To turn the press screw of a small chain breaker, the user pushes a bar that passes through a 6.3 mm cross hole in the screw's head; the head is 12.5 mm in diameter and the hole's mouths are countersunk to 8.2 mm. The bar must slide from side to side by hand, so that up to 200 N can be applied 90 mm from the screw's axis on either side, and it must never fall out. When packed it lies across the axis with 30 mm of room on one side and 110 mm on the other; it is handled with wet, greasy hands, and 50,000 are wanted each year at low cost.

Reaching 90 mm on both sides with a fixed bar would take 180 mm, and the case has 140. A sliding bar 115 mm long shifts 37.6 mm off centre and reaches 95 mm, with 20 mm left on the short side.

It is 6 mm rod, to run freely in the 6.3 mm hole. At 200 N the bending stress at the hole's mouth is 200 N x 84.7 mm / 21.2 mm³ = 800 MPa. That rules out mild steel, so the rod is 42CrMo4, bought tempered at about 30 HRC. It begins to yield near this load, which limits what the user can put into the screw.

At that hardness it can still be pinched cold. Once the plated bar is through the head, a press flattens it to 4.2 mm near each end, and the metal spreads to 7.8 mm, too wide for the hole. That keeps it captive with no added piece. The ends are chamfered 0.3 mm.

The part in CadQuery (millimetres):

```python
"""T-bar."""

import cadquery as cq

BAR_D, BAR_L, BAR_CHAMFER = 6, 115, 0.3
PINCH_L, PINCH_W, PINCH_T, PINCH_FROM_END = 8.5, 7.8, 4.2, 6.5
PINCH_ROLL = {-1: -15, 1: 45}  # each end is pinched by itself; degrees of its flats from level
PINCH_X = BAR_L / 2 - PINCH_FROM_END - PINCH_L / 2


def bar_blank():
    return (
        cq.Workplane("YZ", origin=(-BAR_L / 2, 0, 0))
        .circle(BAR_D / 2)
        .extrude(BAR_L)
        .edges("%CIRCLE")
        .chamfer(BAR_CHAMFER)
    )


result = bar_blank()
# each pinch: two flats, and the bulge of the metal that they push aside
for end, roll in PINCH_ROLL.items():
    x = end * PINCH_X
    bulge = (
        cq.Workplane("XY")
        .moveTo(x - PINCH_L / 2, 0)
        .lineTo(x - PINCH_L / 2, BAR_D / 2)
        .threePointArc((x, PINCH_W / 2), (x + PINCH_L / 2, BAR_D / 2))
        .lineTo(x + PINCH_L / 2, 0)
        .close()
        .revolve(360, (0, 0, 0), (1, 0, 0))
    )
    flats = (
        cq.Workplane("XY")
        .pushPoints([(0, 0, side * (PINCH_T + BAR_D) / 2) for side in (1, -1)])
        .box(PINCH_L, 2 * BAR_D, BAR_D)
        .rotate((0, 0, 0), (1, 0, 0), roll)
        .translate((x, 0, 0))
    )
    result = result.union(bulge).cut(flats)
```
